In a 96-channel pipetting head, one plate moves all the pistons. Please design it.

Datum: centre of the piston field, on the face where the piston heads rest.
- 96 pistons, 3 mm in diameter with 5 mm heads, hang at 9 mm pitch, 12 in x by 8 in y. Each must float at least 0.1 mm sideways to find its seal.
- Four lead nuts at (±42, ±47): 10.2 mm bodies from above, 22 mm flanges, M3 x 10 screws through 3.5 mm of flange at ±8 in x.
- A keeper over the heads stands on 6 mm spacers, with M3 screws entering by 6 mm. Its outline of 108 x 70 mm is given; its screw positions are yours.
- Near the end of travel the underside pushes four 10 mm caps at (±22, ±44), 113 N each.
- The housing leaves x ±62, y ±62.

It travels 38 mm at up to 15 mm/s and must stay level. 80 a year.

Level travel comes from pushing close to where the load acts. Each cap lies about 20 mm from a lead nut, so 113 N bends the clear strip beside the pistons by 113 x 20 = 2,260 N mm. At 14 mm thickness that is about 4 MPa beside the nut's hole.

The plate is 112 x 120 mm, milled from 6061, and clears the housing by 6 and 2 mm. The pistons hang in plain 3.3 mm holes, which give 0.15 mm of float a side, so the hole pattern doesn't have to match the seals exactly.

The nuts drop into 10.4 mm holes with a lead-in. Their M3 screws get 6.5 mm of thread.

For the keeper I put six M3 threads at x 0 and ±36, y ±18. Each lies midway between four pistons, 6.4 mm from their axes, so a 6 mm spacer clears the 5 mm heads by 0.9 mm. These threads are blind, 8 mm deep. The underside stays flat for the caps.

The part in build123d (millimetres):

```python
"""Ram plate. Its underside lies on z = 0; the face where the piston heads rest, the brief's datum, is at z = 14."""

from build123d import *

PITCH = {3: 0.5, 4: 0.7, 5: 0.8, 6: 1, 8: 1.25, 12: 1.75, 16: 2}  # ISO metric coarse threads
LEAD_IN = 0.5
WELL_PITCH = 9
CHANNELS = [((i - 5.5) * WELL_PITCH, (j - 3.5) * WELL_PITCH) for j in range(8) for i in range(12)]
UP = (0, 0, 1)


def grid(xs, ys):
    return [(x, y) for y in ys for x in xs]


def pair(half, middle=0):
    return middle - half, middle + half


CYLINDER_D = 3.3
KEEPER_SCREWS = grid((-36, 0, 36), pair(18))
RAM_SIZE = (112, 120)
RAM_T = 14
LEAD_SCREWS = grid(pair(42), pair(47))
LEAD_NUT_BOLTS = 8
LEAD_NUT_SCREWS = [(u, y) for x, y in LEAD_SCREWS for u in pair(LEAD_NUT_BOLTS, x)]


def facing(way, points):
    return [Location(Plane(origin=p, z_dir=way)) for p in points]


def on_z(z, points, way=UP):
    return facing(way, [(x, y, z) for x, y in points])


def drilled(spots, d, depth):
    with Locations(spots):
        Cylinder(d / 2, depth, align=(Align.CENTER, Align.CENTER, Align.MAX), mode=Mode.SUBTRACT)


def blind_tapped(spots, m, depth):
    """Thread to depth, and the core hole three pitches further."""
    drilled(spots, m - PITCH[m], depth + 3 * PITCH[m])
    drilled(spots, m, depth)


def coned(spots, top, bottom):
    with Locations(spots):
        Cone(bottom / 2, top / 2, (top - bottom) / 2, align=(Align.CENTER, Align.CENTER, Align.MAX), mode=Mode.SUBTRACT)


def seat(spots, d, depth):
    """A bore with a lead-in."""
    drilled(spots, d, depth)
    coned(spots, d + 2 * LEAD_IN, d)


def punched(points, d):
    with Locations(points):
        Circle(d / 2, mode=Mode.SUBTRACT)


with BuildPart() as ram:
    with BuildSketch():
        RectangleRounded(*RAM_SIZE, 4)
        punched(CHANNELS, CYLINDER_D)
        punched(LEAD_NUT_SCREWS, 3)
    extrude(amount=RAM_T)
    seat(on_z(RAM_T, LEAD_SCREWS), 10.4, RAM_T)
    blind_tapped(on_z(RAM_T, KEEPER_SCREWS), 3, 8)

result = ram.part
```
